At the open front end of a lifter's boom, a tube 110 mm square with 5 mm walls and 10 mm outer corner radii, this part stiffens the mouth and holds the four slide pads on which an inner tube runs. Each pad is held by two M5 screws, 22 mm apart and 61 mm from the boom's axis, driven in along the boom through 13.5 mm of washer, pad lip and shim; the lower pad bears up to 8 kN, the pads are dragged in and out as the tube slides, and 150 are needed a year.

The pad's load would bend the free edge of a 5 mm wall outward. A closed ring welded round the mouth ties the four walls together where they are weakest, and gives the pad screws a thread that the wall cannot.

The ring is laser-cut from 10 mm S355 plate, 134 mm square outside. Its opening is 111.2 mm with 8 mm corners, because EN 10219 lets the tube be 0.8% wider than nominal, 110.9 mm, with corners as tight as 8 mm. An opening of 110.3 mm with 10 mm corners would slip over a tube of exactly nominal size, but be up to 0.6 mm too narrow for the widest. The ring has 0.15 mm a side over the widest tube and 0.6 mm over a nominal one. Over the narrowest, 109.1 mm, the gap is about 1 mm a side and up to 3 mm at the corners, so the ring is wedged central before it is welded, and the weld fills the gap. The standard also lets the walls bulge, so each tube is measured across the middle of its walls at the mouth, and one over 110.9 mm there is set aside.

The rim is 11.4 mm wide. The M5 holes at 61 mm sit near its middle, with 2.9 mm of steel inside them and 3.5 mm outside. The 20 mm screws reach about 6.5 mm into the thread, 1.3 diameters, enough for M5 in this steel.

The eight holes are drilled and tapped after cutting. The outer corners have a 20 mm radius, so nothing sharp stands out at the mouth.

CAD program (FreeCAD, mm):

```python
"""Boom collar, lying flat with its rear face on z = 0; the boom's axis is z."""

import FreeCAD as App
import Part
from FreeCAD import Vector

WIDEST_BOOM = (110.9, 8)  # width and corner radius: the most and the least that EN 10219 allows a tube of 110 x 110 x 5
PLATE = 10
CUT_PLAY = 0.3
COLLAR = 134
PAD_SCREWS = (11, 61)
X = Vector(1, 0, 0)
Z = Vector(0, 0, 1)
AROUND = (-Z, X, Z, -X)  # one entry for each wall of the boom; only their number is used here


def rounded_plate(width, radius):
    plate = Part.makeBox(width, width, PLATE, Vector(-width / 2, -width / 2, 0))
    corners = [e for e in plate.Edges if abs(e.CenterOfMass.z - PLATE / 2) < 1e-6]
    return plate.makeFillet(radius, corners)


collar = rounded_plate(COLLAR, 20)
collar = collar.cut(rounded_plate(WIDEST_BOOM[0] + CUT_PLAY, WIDEST_BOOM[1]))

for i in range(len(AROUND)):
    turn = App.Rotation(Z, i * 360 / len(AROUND))
    for y in (-PAD_SCREWS[0], PAD_SCREWS[0]):
        place = turn.multVec(Vector(PAD_SCREWS[1], y, 0))
        collar = collar.cut(Part.makeCylinder(5 / 2, PLATE, place))  # M5 for the mouth pads

result = collar
Part.show(result)
```
